A light slide carries a 5 kg probe unit out over a glass pane, and its base can be held only near the motor end. From the free end, the middle line and the underside: M4 screws come up from a support plate at 660, 720 and 920 mm, ±18 mm; one guide rail 12 mm wide and 950 mm long lies on the middle line, 8 mm up, with M3 screws every 100 mm from 30 to 930 mm; the end blocks are 960 mm apart, with M3 screws at (±12, 4.5) and (±19.5, 15.5) and 4 mm pins at (±19.5, 7); a travel stop takes M4 screws through both sides at 771 mm, 28 mm up; three M3 sensors sit on one side, 30 mm up, at 68, 595 and 702 mm. The load comes within 40 mm of the free end and hangs 45 mm to one side of the middle line, the probe's springs forgive 2 mm of droop, and six are made yearly.

With the load 620 mm beyond the first screws, this base is a cantilever before it is a rail seat. I choose a 50 mm wide trough profile with walls 36 mm high.

- **Strength:** 50 N × 620 mm over a section of about 56,000 mm⁴ gives 14 MPa at the top of the walls. The slide's own weight adds 0.033 × 660² / 2 = 7,200 N mm, another 3 MPa.
- **Droop:** 50 × 620³ / (3 × 70,000 × 56,000) = 1.0 mm. Base, rail and drive screw weigh about 0.033 N/mm and add 0.2 mm. The load's 50 N × 45 mm also twists the open trough, whose torsion constant is about 15,000 mm⁴: 2,250 × 620 / (26,000 × 15,000) = 0.0036 rad, another 0.2 mm at the load. Together that is 1.4 mm, within what the probe forgives. The twist also swings the probe sideways, by 3.6 mm for each metre that it hangs down. The bending swings it along the slide: 50 × 620² / (2 × 70,000 × 56,000) = 0.0025 rad, with the slide's own weight 0.0029 rad, or 2.9 mm for each metre. Its aim must be corrected for both.
- **Floor:** 8 mm, enough thread for the rail's M3 screws. The seat is milled, with a 2 mm edge to push the rail against.
- **Thick flanks:** beside the floor the metal is 19.5 mm high. The M4 mounting threads go 10 mm deep there without breaking through, and the end screws find metal too.
- **Making:** 6063 profile bought by the metre, sawn and drilled in a jig; a special section would need its own die.

The part in CadQuery (millimetres):

```python
"""V module body."""

import cadquery as cq

SIDES = (-1, 1)
PITCH = {3: 0.5, 4: 0.7}
TAP_DRILL = {3: 2.5, 4: 3.3}
CLEAR = {4: 4.5}
PRESS = 0.02  # holes for m6 pins are reamed this much under size
DOWEL_D, DOWEL_LENGTH = 4, 12
DOWEL_ROOM = 2  # under a pin in a blind hole
RAIL_WIDTH, RAIL_PITCH, RAIL_SCREW = 12, 100, 3
RAIL_EDGE = (2, 2)  # a module's rails are pushed against edges that are milled with their seats

# Slim section
width, wall, wall_top = 50, 3, 36
seat = 8
ports = ((12, 4.5, 3), (19.5, 15.5, 3))
dowel = (19.5, 7)
ledge = (15, 19.5)
mount_y, mount_screw = 18, 4
carriage = 104

# V axis
length = 960
at = 215
low, high = -130, 470
mounts = (660, 720, 920)

SENSOR_HEIGHT = 12
LUG_LENGTH, LUG_OVERRUN = 30, 2  # a limit trips this far beyond the range
BUFFER_HEIGHT, BUFFER_OVERRUN = 20, 8  # round the V screw
STOP_T, STOP_SCREW_Z = 12, 28
SLIM_STOP_X = at + high + carriage / 2 + BUFFER_OVERRUN + BUFFER_HEIGHT


def holes(body, plane, points, d, depth=None):
    """Holes in a face that looks along the plane's normal."""
    return body.copyWorkplane(cq.Workplane(plane)).pushPoints(points).hole(d, depth)


def tapped(body, plane, points, m, depth):
    """Blind threads, drilled three pitches deeper."""
    return (
        body.copyWorkplane(cq.Workplane(plane))
        .pushPoints(points)
        .cboreHole(TAP_DRILL[m], m, depth, depth + 3 * PITCH[m])
    )


half = width / 2
section = [(half, 0), (half, wall_top), (half - wall, wall_top), (half - wall, ledge[1]), ledge, (ledge[0], seat)]
section += [(-y, z) for y, z in reversed(section)]
body = cq.Workplane("YZ").polyline(section).close().extrude(length)

edge = -RAIL_WIDTH / 2
body = body.union(
    cq.Workplane("XY")
    .box(length, *RAIL_EDGE, centered=False)
    .translate((0, edge - RAIL_EDGE[0], seat))
)

count = int((length - 10 - 40) // RAIL_PITCH)
rail_points = [(length / 2 + (k - count / 2) * RAIL_PITCH, 0) for k in range(count + 1)]
body = holes(body, cq.Plane.named("XY", (0, 0, seat)), rail_points, RAIL_SCREW, 14)

bottom = cq.Plane(origin=(0, 0, 0), xDir=(1, 0, 0), normal=(0, 0, -1))
mount_points = [(x, side * mount_y) for x in mounts for side in SIDES]
body = tapped(body, bottom, mount_points, mount_screw, 10)

# The stop's screws, through both walls
body = holes(body, cq.Plane.named("XZ", (0, -half, 0)), [(SLIM_STOP_X + STOP_T / 2, STOP_SCREW_Z)], CLEAR[4])

# The two limits and the reference
beyond = LUG_LENGTH / 2 + LUG_OVERRUN
sensor_points = [(wall_top - SENSOR_HEIGHT / 2, at + x) for x in (low - beyond, high - 90, high + beyond)]
body = holes(body, cq.Plane.named("ZX", (0, half, 0)), sensor_points, 3, wall)

for end in (
    cq.Plane(origin=(0, 0, 0), xDir=(0, -1, 0), normal=(-1, 0, 0)),
    cq.Plane(origin=(length, 0, 0), xDir=(0, 1, 0), normal=(1, 0, 0)),
):
    for y, z, m in ports:
        body = tapped(body, end, [(side * y, z) for side in SIDES], m, 15)
    end_dowels = [(side * dowel[0], dowel[1]) for side in SIDES]
    body = holes(body, end, end_dowels, DOWEL_D - PRESS, DOWEL_LENGTH / 2 + DOWEL_ROOM)

result = body
```
